Walls close the sides of a drone's hub between two flat plates. Two of them carry a panel fitting each: an arming button on one, a rod antenna on the other. One design must serve both.

Measured from the middle of the wall:
- The plates are 1.5 mm thick and 30 mm apart. Each has two slots, 12.3 x 1.8 mm, centred 24 mm to either side.
- The structure at the two ends leaves 85 mm clear.
- The fitting's axis is 27 mm to one side and 6 mm up.
- The button has an M6 thread, an 11 mm flange and a 3 mm nut. The antenna has a 6.35 mm thread, a 9 mm collar and a 2 mm nut. Both threads are 7 mm long.
- Loads are a thumb on the button and knocks on the antenna, in damp sea air.
- 400 a year.

The wall is a flat piece, so I cut it by laser from 1.5 mm 7075-T6 and anodise it. Two 12 mm tabs above and two below enter the plates' slots with 0.15 mm of play on each side and end flush. The plates trap the wall when they close, so it needs no screws of its own.

The body is 84 mm long and 30 mm high, which leaves half a millimetre at each end.

One 6.7 mm hole takes both fittings. It clears the antenna's thread by 0.35 mm and the button's by 0.7 mm, and either flange covers it. Wall and thicker nut use 4.5 mm of the 7 mm of thread. Above the hole 5.6 mm of metal remains.

The part in FreeCAD (millimetres):

```python
"""Ported wall."""

import FreeCAD as App
import Part
from FreeCAD import Vector

PLATE_T = 1.5
HUB_ROOM = 30
WALL_L = 84
TAB_L = 12
TAB_AT = 24
PORT_D = 6.7
PORT_AT = 27


def holes(points, d):
    return [Part.makeCylinder(d / 2, PLATE_T + 2, Vector(x, y, -1)) for x, y in points]


def wall():
    plate = Part.makeBox(WALL_L, HUB_ROOM, PLATE_T, Vector(-WALL_L / 2, -HUB_ROOM / 2, 0))
    tab_w = HUB_ROOM + 2 * PLATE_T
    tabs = [
        Part.makeBox(TAB_L, tab_w, PLATE_T, Vector(x - TAB_L / 2, -tab_w / 2, 0))
        for x in (TAB_AT, -TAB_AT)
    ]
    return plate.multiFuse(tabs).removeSplitter()


part = wall().cut(holes([(PORT_AT, 6)], PORT_D))

result = part
Part.show(result)
```
